A lid closes the rear of a servo motor and must keep out dust and splashed water (IP54).

- Lid and housing share one outline: 62 mm square, corners cut to an 82 mm circle, with V notches 0.8 mm deep in two opposite sides, 13.5 mm above and below the middle. Only at the top does the housing reach further: its connector pad, 52 mm wide, stands out 3 mm past the lid.
- The housing's opening is 57 mm square, filled in at the corners round the screws. A rib 12 mm wide hangs 1.5 mm down from the middle of its roof.
- Four M4 screws sit at (±25.5, ±25.5) mm. Round each, the lid has a foot 6.4 mm across and 0.8 mm high that lands on the housing.
- The lid's inside is hollow within a 52 mm circle.
- It stays at up to 100 °C for years, and must seal again after service.
- 2,000 a year.

The lid's feet fix the squeezed thickness at 0.8 mm, whatever the screw torque. Sheet of 1 mm is then compressed by a fifth, enough to seal without crushing. FKM keeps its spring at 100 °C, where ordinary nitrile rubber hardens, so the gasket can be used again.

A flat shape needs only a steel-rule die. The outside follows the lid's outline, notches included, so nothing shows at the edge. At the notches 1.7 mm of housing wall still lies under the rubber, and 2.5 mm elsewhere along the sides.

The opening is a 55 mm circle. It reaches 1 mm inside the housing's walls at the middle of three sides, lies on the roof's rib at the fourth and covers the corners fully, and it stays outside the lid's 52 mm hollow. Four 6.6 mm holes let the feet through with 0.1 mm a side, which also places the gasket during assembly.

The part in CadQuery (millimetres):

```python
"""Lid gasket."""

import cadquery as cq

gasket_t = 1


def four(x, y):
    return [(x, y), (-x, y), (-x, -y), (x, -y)]


frame_side, frame_corner_d = 62, 82
flute_y, flute_w, flute_depth = 13.5, 3, 0.8
lid_screws = four(25.5, 25.5)
gasket_bore = 55
gasket_hole = 6.6


def lid_outline():
    flute = [
        (flute_depth, 0),
        (0, flute_w / 2),
        (-flute_depth, 0),
        (0, -flute_w / 2),
        (flute_depth, 0),
    ]
    return (
        cq.Sketch()
        .rect(frame_side, frame_side)
        .circle(frame_corner_d / 2, mode="i")
        .push(four(frame_side / 2, flute_y))
        .polygon(flute, mode="s")
        .reset()
    )


gasket = (
    cq.Workplane("XY")
    .placeSketch(lid_outline())
    .extrude(gasket_t)
    .faces(">Z")
    .workplane(origin=(0, 0, 0))
    .hole(gasket_bore)
    .pushPoints(lid_screws)
    .hole(gasket_hole)
)

result = gasket
```
